- One of two uprights of a bogie that hangs an inspection robot from a rail; 400 a year.
- Datum: middle of the foot's underside, on the inner face. Room in thickness: 18 mm.
- Base below: holes for M5 screws from below at ±11 mm and M4 threads at ±38 mm, all 6 mm from the inner face; its top is at 5 mm height.
- Load roller's axle: 14 mm spigot at 94 mm height, carrying 663 N upward (a tenth more on slopes), 44 mm inboard of the inner face.
- Two 6 mm spring rods, upright at ±26.5 mm and 8 mm from the inner face, each pulling down 300 N from above. Their springs, 15 mm across, need open space from 5 to 60 mm height.
- A wheel shaft's end, 9.8 mm across, enters 12 mm deep at 37 mm height, and moves 3.2 mm up and 1.5 down.
- Side-roller brackets, 16 mm wide, at ±45 mm: they bear 11 mm from the inner face, with M3 threads in two columns 8 mm apart at 64, 70.5 and 77 mm height.
- Along the rail: 660 N peak at the rods. Against an end buffer, with the drive still pushing, the moving robot's 5 J and 660 N over 20 mm make 18 J: about 1,800 N at the roller, if the buffer's force rises evenly from nothing.

The springs and shaft leave only a narrow way up, so the plate becomes a foot, two legs and a crossbar, milled from 16 mm 42CrMo4 that is bought quenched and tempered.

The legs stand between the springs, each 10 mm wide, with a 12 mm slot between them for the shaft's end. The roller's load acts 52 mm from mid-thickness: 663 × 52 = 34.5 N m, over 853 mm³ in both legs, is 40 MPa. The buffer's 1,800 N at the roller sways the legs, 900 × 51 / 2 / 267 = 86 MPa, and twists them: 1,800 × 52 / 22 = 4,255 N on each, or 254 MPa. It also stretches one leg, 1,800 × 60 / 22 / 160 = 31 MPa. The sum, about 410 MPa, is 175 MPa over S235's yield: in mild steel, the plate would bend for good when the robot runs into a buffer under power. Quenched and tempered 42CrMo4 yields above 650 MPa, 1.6 times the sum. It is milled in that state, as hardening afterwards could warp the plate.

The bar is 21 mm high, and its long holes keep the rods upright. A 30 mm boss above it takes the axle. At its ends the bar thins to 5 mm ears at the outer face, which puts the brackets' seat 11 mm from the inner face and lets them lie mostly in the plate's own thickness.

Rod and foot screw holes are drilled from the edges. The two M5 threads run up into the legs, where there is depth for them.

The part in OpenSCAD (millimetres):

```openscad
/* Side plate. A foot, two legs beside the wheel shaft's slot, a bar with its ears, and the load roller's boss.
Height runs along y, with the foot's underside at y = 6; thickness runs along z, from the inner face at z = 0 outward.
Steel: 42CrMo4, quenched and tempered before milling. */

$fn = 96;
eps = 0.01;

BOTH = [-1, 1];
PITCH_M5 = 0.8;  // ISO metric coarse
CLEAR_M3 = 3.4;  // ISO 273, medium
CLEAR_M4 = 4.5;
LEAD_IN = 0.5;
BASE_W = 88;
BASE_T = 10;
BASE_GAP = 1;
LEDGE_T = 5;
LEDGE_TOP = BASE_GAP + LEDGE_T;
BASE_TOP = BASE_GAP + BASE_T;
PLATE_Y = 80;
PLATE_T = 16;
LEG_X = 16;
SLOT_W = 12;
SLOT_Z = 15;
PLATE_R = 3.5;
BAR_X = 34.5;
BAR_Z = 66;
BAR_TOP = 87;
BOSS_R = 15;
EAR_X = 53;
EAR_T = 5;
EAR_R = 2;
GUIDE_X = 45;
EAR_COLUMNS = [-4, 4];
EAR_ROWS = [70, 76.5, 83];
FOOT_SCREW_X = 38;
FOOT_SCREW_Y = 86;
LEG_SCREW_X = 11;
LEG_SCREW_Y = 86;
ROD_X = 26.5;
ROD_D = 6;
RAIL_Z = 68;
FLANGE_T = 16;
ROLLER_D = 32;
AXLE_Z = RAIL_Z + FLANGE_T + ROLLER_D / 2;
AXLE_SPIGOT = 14;

// Rotations that turn a hole's mouth from +z
OUTWARD = [0, 0, 0];
INWARD = [180, 0, 0];
UP = [-90, 0, 0];
DOWN = [90, 0, 0];

// Holes that open toward out.
module drilled(points, out, d, depth, lead_in = 0) {
    for (p = points)
        translate(p) rotate(out) {
            translate([0, 0, -depth])
                cylinder(h = depth + eps, d = d);
            if (lead_in > 0)
                translate([0, 0, -lead_in])
                    cylinder(h = lead_in + eps, r1 = d / 2, r2 = d / 2 + lead_in + eps);
        }
}

// Blind threads, the core hole three pitches deeper.
module tapped(points, out, m, pitch, depth) {
    drilled(points, out, m, depth);
    drilled(points, out, m - pitch, depth + 3 * pitch);
}

module rounded_rect(w, h, r) {
    offset(r = r) square([w - 2 * r, h - 2 * r], center = true);
}

module outline() {
    difference() {
        union() {
            // Inner corners filled to PLATE_R
            offset(r = -PLATE_R) offset(delta = PLATE_R) {
                translate([-BASE_W / 2, LEDGE_TOP])
                    square([BASE_W, BASE_TOP - LEDGE_TOP]);
                translate([-LEG_X, LEDGE_TOP])
                    square([2 * LEG_X, (BAR_Z + BAR_TOP) / 2 - LEDGE_TOP]);
                translate([0, (BAR_Z + BAR_TOP) / 2])
                    rounded_rect(2 * EAR_X, BAR_TOP - BAR_Z, EAR_R);
                translate([-BOSS_R, BAR_Z + EAR_R])
                    square([2 * BOSS_R, AXLE_Z - BAR_Z - EAR_R]);
            }
            translate([0, AXLE_Z]) circle(BOSS_R);
        }
        translate([0, (SLOT_Z + BAR_Z) / 2])
            rounded_rect(SLOT_W, BAR_Z - SLOT_Z, PLATE_R + 1);
    }
}

EAR_HOLES = [for (i = BOTH, z = EAR_ROWS, dx = EAR_COLUMNS) [i * GUIDE_X + dx, z, PLATE_T]];

difference() {
    linear_extrude(PLATE_T) outline();

    // Recesses behind the ears
    for (i = [0, 1])
        mirror([i, 0, 0])
            translate([BAR_X, BAR_Z - eps, -eps])
                cube([EAR_X - BAR_X + eps, BAR_TOP - BAR_Z + 2 * eps, PLATE_T - EAR_T + eps]);

    drilled([[0, AXLE_Z, 0]], INWARD, AXLE_SPIGOT, PLATE_T + eps, LEAD_IN);
    drilled(EAR_HOLES, OUTWARD, CLEAR_M3, EAR_T + eps);
    drilled([for (i = BOTH) [i * ROD_X, BAR_TOP, PLATE_T / 2]],
            UP, ROD_D + 0.1, BAR_TOP - BAR_Z + eps, LEAD_IN);
    drilled([for (i = BOTH) [i * ROD_X, LEDGE_TOP, PLATE_T / 2]],
            DOWN, ROD_D + 0.1, BASE_TOP - LEDGE_TOP + eps);
    drilled([for (i = BOTH) [i * FOOT_SCREW_X, LEDGE_TOP, FOOT_SCREW_Y - PLATE_Y]],
            DOWN, CLEAR_M4, BASE_TOP - LEDGE_TOP + eps);
    tapped([for (i = BOTH) [i * LEG_SCREW_X, LEDGE_TOP, LEG_SCREW_Y - PLATE_Y]],
           DOWN, 5, PITCH_M5, 13);
}
```
